In a wafer reader, 25 upright silicon wafers rest on a turning rod, which spins them until each one's notch drops over it. Design that rod. Positions run along its axis from the front face of the front bearing.

- Bearings: two 683 (bore 3 mm, 3 mm wide), at 0 to 3 and 164.2 to 167.2 mm.
- Wafers: 0.725 mm thick, every 6.35 mm from 7.2 to 159.6 mm, each pressing with 0.5 N. The notch is 90° and 1 mm deep. A wafer must be able to drop at least 0.25 mm onto a rest beside the rod.
- Support: six teeth 2.4 mm wide, every 25.4 mm from 23.1 mm, with open round seats of 3.08 mm.
- Drive: coupling of 3 mm bore from 171.2 mm, with an M2 set screw at 173.5 mm. The motor's shaft reaches forward to 176.0 mm. 120 rpm, at most 0.05 N·m.
- No metal may touch silicon, and the wafers' charge must drain slowly through the rod.
- Clean room, dry running. 40 a year.

Bearings, seats and coupling all take 3 mm, and the notch agrees: a 3 mm rod enters it by 1.5 - √(1.5² - 1) = 0.38 mm, more than the 0.25 mm needed. So the rod keeps one diameter from end to end and slides in through both bearings.

Dissipative PEEK meets silicon without metal and lets the charge creep away to the coupling. It is soft, but the teeth leave it only short spans. The motor's peak torque twists it to 16 x 50 / (π x 27) = 9.4 MPa in the round and about 15 MPa at the flat for the set screw, which is low for PEEK.

I cut it from ground rod, so the running surface needs no further work. The ends are faced to a length of 175.6 mm and chamfered 0.2 mm. It starts 0.1 mm inside the front bearing and ends 0.3 mm short of the motor's shaft. A flat 0.5 mm deep runs over the last 4.5 mm, so that the set screw drives on a face and its burr stays below the round.

The model, in CadQuery:

```python
"""Notch rod. z runs along its axis from its front end, which lies 0.1 mm behind the front face of the front bearing.
ROD_X and COUPLING_X are places in the machine, where that face lies at 235.3."""

import cadquery as cq


def about(middle, size):
    return (middle - size / 2, middle + size / 2)


def length(span):
    return abs(span[1] - span[0])


ROD_D = 3
ROD_X = (235.4, 411)
ROD_FLAT = 1
COUPLING_X = about(ROD_X[1], 9)

rod = (
    cq.Workplane("XY")
    .circle(ROD_D / 2)
    .extrude(length(ROD_X))
    .faces("<Z or >Z")
    .edges()
    .chamfer(0.2)
)

flat = (
    cq.Workplane("XY", origin=(ROD_FLAT, 0, COUPLING_X[0] - ROD_X[0]))
    .box(ROD_D - ROD_FLAT, ROD_D, ROD_X[1] - COUPLING_X[0], centered=(False, True, False))
)

result = rod.cut(flat)
```
